- The foot of a clear cabinet door: it carries the leaf and turns on a pin in the floor.
- Datum: the hinge axis at floor level; x towards the door's free edge.
- Pin: 6 mm, in a plastic bush 8 mm outside, whose 1 mm flange lies on the floor.
- Leaf: 5 mm thick. Its lower edge stands at z = 13.7, and a tongue reaches 7.8 mm lower from x = 14 to 205.
- Pillar: a cove of radius 9.4 mm round the hinge; a finger must never fit in.
- Stop: a bar 12.7 mm high, 7.9 mm behind the hinge axis, from x = 167 to 205.
- Load: a 1.4 kg door, which shuts with 16 N at its edge.
- The leaf must be replaceable. 200 a year.

The cove and the stop set the section. A heel of radius 7.9 mm leaves 1.5 mm in the cove at every angle, and a rail 15.8 mm wide just meets the stop when shut. Its height is 12.7 mm, which fills the space between the bush's flange and the leaf.

I mill it from 6061-T6 bar. The groove is 5.4 mm wide and 8 mm deep, so the tongue has play and 4.7 mm of floor remains below. It runs out at the free end and stops 10 mm from the hinge, leaving 6 mm of metal beside the bush's bore.

Two M3 set screws, 35 and 145 mm from the hinge, press the leaf against the groove's far wall. They have 5.2 mm of thread and enter from inside the cabinet, so the front stays plain and a scratched leaf can be changed. The bore has a lead-in below, where the bush is pressed in.

The model, in CadQuery:

```python
"""Left bottom rail."""

import cadquery as cq

LEAD_IN = 0.5
HINGE_X = 207
DOOR_GAP = 2
RAIL_W, RAIL_H, GROOVE_W, GROOVE_DEPTH, GROOVE_END, RAIL_SCREWS = 15.8, 12.7, 5.4, 8, 10, (35, 145)
DOOR_BUSH_D = 8
RAIL_L = HINGE_X - DOOR_GAP


def lead_in_hole(face, d):
    """The chamfer at the mouth of a reamed bore."""
    return face.cskHole(d, d + 2 * LEAD_IN, 90)


def door_rail(back):
    """Origin on the hinge, on the face toward floor or ceiling; the leaf runs along -x and its groove opens toward +z. back: the side, in y, that the set screws enter."""
    rail = (
        cq.Workplane("XY")
        .moveTo(0, -RAIL_W / 2)
        .threePointArc((RAIL_W / 2, 0), (0, RAIL_W / 2))
        .lineTo(-RAIL_L, RAIL_W / 2)
        .lineTo(-RAIL_L, -RAIL_W / 2)
        .close()
        .extrude(RAIL_H)
    )
    groove = (
        cq.Workplane("XY", origin=(0, 0, RAIL_H))
        .center(-GROOVE_END - RAIL_L / 2, 0)
        .slot2D(RAIL_L, GROOVE_W)
        .extrude(-GROOVE_DEPTH)
    )
    rail = rail.cut(groove)
    rail = lead_in_hole(rail.faces("<Z").workplane(origin=(0, 0, 0)), DOOR_BUSH_D)
    screws = (
        cq.Workplane("XZ", origin=(0, back * RAIL_W / 2, 0))
        .pushPoints([(-x, RAIL_H - GROOVE_DEPTH / 2) for x in RAIL_SCREWS])
        .circle(3 / 2)
        .extrude(back * RAIL_W / 2)
    )
    return rail.cut(screws)


result = door_rail(-1)
```
